- The shaft that carries and turns a steering fin through a hull wall. 480 a year.
- Heights are from the hull's axis, along the shaft.
- Gear: bore 8, from 32 to 40.3 mm, with a 3 mm cross pin at 35, parallel to the fin's chord; it sets the gear's few teeth to the fin. Nothing may reach below 30.
- Ball bearing, bore 8: 40.5 to 46.5. Thrust bearing, bore 8: 47 to 52; it takes the sea's inward push of 236 N.
- Shaft seals for 10 mm at 54.2 and 57.1. Bush, bore 10: 59 to 63.5.
- Recess in the hull: 16.1 mm wide, floor at 63.5, rim at 65.5.
- Fin: 12 mm thick here, starting at 69.5. Its 5 mm tongue lies between two pockets 9.1 mm wide that end at 85.5, with cross holes at 73.5 and 81 for M2.5.
- Torque 2.1 N m; a knock of 100 N at 140, square to the fin.
- Sea water above the seals. The shaft must draw outward past them unharmed.

Sea water and sliding seals call for stainless steel, and the knock for strength: cold-drawn 316 with 380 MPa proof stress. The worst place is the lower screw hole in the fork. If each cheek bends alone, it carries 100 × 66.5 / 2 = 3,300 N mm on about 9.7 mm³, or 340 MPa.

The shaft is turned, then ground where bearings, bush and seals run. It is 10 mm under bush and seals and 8 mm below, so the drilled end passes the seals without touching them. The step at 52 mm rests on the thrust bearing. Both diameters are slightly under size, so the shaft slides in by hand and no force goes through the balls.

The fork has two cheeks, 9 mm wide and 3.5 mm thick, which lie nearly flush with the fin's faces. Countersunk holes keep the screw heads from standing out. The 15.5 mm collar stays 0.8 mm above the bush.

CAD program (CadQuery, mm):

```python
"""Fin stock."""

import cadquery as cq

CLEARANCE = {2.5: 2.9, 3: 3.4, 4: 4.5}
SUNK_HEAD = {2.5: 5.6, 3: 6.72}  # ISO 10642
CLOSE = 0.01
PRESS = 0.03  # off the diameter of a hole that a pin is pressed into
FORK_W, FORK_T, FORK_TOP, FORK_CORNER, TONGUE, FORK_SCREWS = 9, 12, 85.5, 2, 5, (73.5, 81)
STOCK_D = 8
JOURNAL_D = 10
COLLAR_D = 15.5
COLLAR = 64.3
COLLAR_TOP = 65.5
FIN_BEARING, FIN_BEARING_Z = (STOCK_D, 19, 6), 40.5
THRUST_BEARING = (STOCK_D, 16, 5)
SHIM = (13, 19, 0.5)
STOCK_END = 30.5
GEAR_Z = 32
GEAR_W = 6
PIN_D = 3
PIN_Z = GEAR_Z + GEAR_W / 2
SHIM_Z = FIN_BEARING_Z + FIN_BEARING[2]
THRUST_Z = SHIM_Z + SHIM[2]
STOCK_SHOULDER = THRUST_Z + THRUST_BEARING[2]
SEAT_R, JOURNAL_R = STOCK_D / 2 - CLOSE / 2, JOURNAL_D / 2 - CLOSE  # the stock slides in by hand, so that no force goes through the balls
STOCK_OUT = [(3.6, STOCK_END), (SEAT_R, STOCK_END + 1), (SEAT_R, STOCK_SHOULDER), (4.7, STOCK_SHOULDER), (JOURNAL_R, STOCK_SHOULDER + 0.8), (JOURNAL_R, COLLAR),
             (COLLAR_D / 2, COLLAR), (COLLAR_D / 2, COLLAR_TOP)]

stock = (
    cq.Workplane("XZ")
    .polyline([(0, STOCK_END), *STOCK_OUT, (0, COLLAR_TOP)])
    .close()
    .revolve(360, (0, 0, 0), (0, 1, 0))
)

fork = (
    cq.Workplane("XY", origin=(0, 0, COLLAR_TOP))
    .box(FORK_W, FORK_T, FORK_TOP - COLLAR_TOP, centered=(True, True, False))
    .edges("|Y and >Z")
    .fillet(FORK_CORNER)
)
slot = cq.Workplane("XY", origin=(0, 0, COLLAR_TOP + 0.5)).box(COLLAR_D, TONGUE, FORK_TOP, centered=(True, True, False))
pin_hole = cq.Workplane("YZ", origin=(0, 0, PIN_Z)).circle((PIN_D - PRESS) / 2).extrude(STOCK_D, both=True)

screws = [(0, z) for z in FORK_SCREWS]

result = (
    stock.union(fork)
    .cut(slot)
    .cut(pin_hole)
    .copyWorkplane(cq.Workplane("XZ", origin=(0, -FORK_T / 2, 0)))
    .pushPoints(screws)
    .cskHole(CLEARANCE[2.5], SUNK_HEAD[2.5], 90, depth=FORK_T / 2)
    .pushPoints(screws)
    .hole(2.5, depth=FORK_T)
)
```
